Our refrigerator shelf is a rectangular frame of 6 mm steel rod with 36 wires of 3 mm lying across its top, front to back. Between front and rear rods the wires span 411 mm, which is too far. Design a support for them within the frame.

The frame's side rods are 468 mm apart, face to face. Depths are from the front rod's centre. The wires must touch frame and support alike. Clips 9.4 mm wide carry the side rods from below, at depths of 52 and 272 mm, and reach in under the frame's inside edge. A locker box below leaves 17 mm under the frame.

The load is a full locker box of 330 N (250 N of contents and 80 N of box), spread over 387 mm of depth. The shelf lives in cold, damp air and comes out for washing. Five shelves in each of 1,000 refrigerators a year.

Unsupported, each wire would sag about 10.5 mm under its 330 / 36 = 9.2 N. Two crossbars cut the longest span from 411 to 157 mm.

Both bars come from a single 8 mm rod, bent into a U. Its legs cross the shelf at depths of 157 and 257 mm, and butt against one side rod. The part between them lies along the other side rod, which gives a long weld. One piece is quicker to place than two loose bars.

Each leg carries about 110 N over 468 mm: 110 x 468 / 8 = 6,400 N mm, or 128 MPa in 8 mm rod. It sags about 3.5 mm. A 6 mm rod would reach 303 MPa and sag about 11 mm. S355 leaves a good margin.

The brace's top is level with the frame's, so it hangs 2 mm lower. The rear leg therefore stops about 6 mm ahead of the clips. The whole shelf is powder-coated after welding.

The part in FreeCAD (millimetres):

```python
"""Shelf brace.

y = 0 lies 13 mm ahead of the front rod's centre; z = 0 is the brace's own axis, 1 mm below the frame's.
"""

from math import cos, tan

import FreeCAD as App
import Part
from FreeCAD import Vector

ROD_D = 6
X_ROD = 237
BRACE_D = 8
BRACE_Y = (170, 270)
SHELF_BRACE = [(ROD_D / 2 - X_ROD, BRACE_Y[0]), *[(X_ROD - (ROD_D + BRACE_D) / 2, y) for y in BRACE_Y], (ROD_D / 2 - X_ROD, BRACE_Y[1])], BRACE_D, 12


def pipe(corners, d, radius):
    """A rod bent round its corners."""
    corners = [Vector(x, y, 0) for x, y in corners]
    edges = []
    last = corners[0]
    for a, b, c in zip(corners, corners[1:], corners[2:]):
        u, v = (b - a).normalize(), (c - b).normalize()
        half = u.getAngle(v) / 2
        lead = radius * tan(half)
        start, end = b - u * lead, b + v * lead
        middle = b + (v - u).normalize() * (radius / cos(half) - radius)
        edges.append(Part.makeLine(last, start))
        edges.append(Part.Arc(start, middle, end).toShape())
        last = end
    edges.append(Part.makeLine(last, corners[-1]))
    profile = Part.Wire(Part.makeCircle(d / 2, corners[0], corners[1] - corners[0]))
    return Part.Wire(edges).makePipeShell([profile], True, False)


result = pipe(*SHELF_BRACE)
Part.show(result)
```
